A torch with a collision sensor has to fit a robot's standard tool flange, whose hole pattern differs from the sensor's. Design the piece between them.

- Robot side, ISO 9409-1-40-4-M6: a bore of 25 mm, 6 mm deep; four M6 threads on 40 mm, at 45° to the pin; and a 6 mm diamond pin that stands 6 mm proud, 20 mm from the centre.
- Sensor side: a flange of 88 mm with a 56 mm spigot, 2 mm long. Four M5 screws come from the sensor on 76 mm, at 45°. A 5 mm diamond pin, 16 mm long, stands half in each part, 38 mm from the centre and in line with the robot's pin. Both pins have their lands across the line to the centre, so they fix only the angle.
- The wrist can load the joint with 73 N m.
- The torch must come back to its place after a change.
- The piece should be short, since its length adds to the wrist's load.
- 200 a year.

Both sides are round and concentric, so the part is turned from 6061 aluminium, then drilled from both faces. A 25 mm spigot, 5 mm long, enters the robot's bore. A 56 mm recess takes the sensor. The two pins then fix the angle, and the torch returns to its place.

The M6 screws lie inside the sensor's spigot, so their heads have to vanish. That sets the thickness: 6 mm under the heads, 6.5 mm for the heads and 2.5 mm of recess make 15 mm. Nothing could be taken off without thinning one of them.

73 N m pulls on two screws, 28 mm from the other two, with about 1.3 kN each, well within an M6. The outside is 88 mm, flush with the sensor. The M5 holes are tapped right through the 15 mm, outside the circle of the M6 heads.

The model, in CadQuery:

```python
"""Sensor mount."""

import math
import cadquery as cq

CLEAR = {6: 6.6}
SPOT_FACE = {6: 11}
FIT = 0.04  # play of a pilot in its seat, off the shaft


def reamed(at, z, d, depth, into):
    """The tool for a blind reamed hole that goes in from height z, up (into = 1) or down (into = -1)."""
    r, drilled = d / 2, depth + 1
    tip = drilled + r / math.tan(math.radians(140 / 2))
    return (
        cq.Workplane("XZ", origin=(*at, z))
        .polyline([(0, 0), (r, 0), (r, into * drilled), (0, into * tip)])
        .close()
        .revolve(360, (0, 0), (0, 1))
    )


FLANGE_BORE = 25  # the face is ISO 9409-1-40-4-M6
FLANGE_SCREWS, FLANGE_PIN = (40 / 2, 45, 360, 4), (20, 0)
MOUNT_R, MOUNT_THICK, MOUNT_SEAT, MOUNT_SCREWS = 44, 15, 56, (76 / 2, 45, 360, 4)
DOWEL = 5
DOWEL_LONG = 16
MOUNT_DOWEL = (38, 0)

r, s = (FLANGE_BORE - FIT) / 2, MOUNT_SEAT / 2
SENSOR_MOUNT = [(0, -5), (r - 0.5, -5), (r, -4.5), (r, 0), (MOUNT_R - 1, 0), (MOUNT_R, 1), (MOUNT_R, MOUNT_THICK - 1), (MOUNT_R - 1, MOUNT_THICK), (s + 0.5, MOUNT_THICK), (s, MOUNT_THICK - 0.5),
                (s, MOUNT_THICK - 2.5), (0, MOUNT_THICK - 2.5)]

blank = cq.Workplane("XZ").polyline(SENSOR_MOUNT).close().revolve(360, (0, 0), (0, 1))

result = (
    blank
    # flange screws
    .copyWorkplane(cq.Workplane("XY", origin=(0, 0, MOUNT_THICK - 2.5)))
    .polarArray(*FLANGE_SCREWS)
    .cboreHole(CLEAR[6], SPOT_FACE[6], 6.5)
    # sensor screws
    .copyWorkplane(cq.Workplane("XY", origin=(0, 0, MOUNT_THICK)))
    .polarArray(*MOUNT_SCREWS)
    .hole(5)
    # sensor dowel
    .cut(reamed(MOUNT_DOWEL, MOUNT_THICK, DOWEL, DOWEL_LONG / 2 + 0.5, -1))
    # pin hole
    .cut(reamed(FLANGE_PIN, 0, 6, 7, 1))
)
```
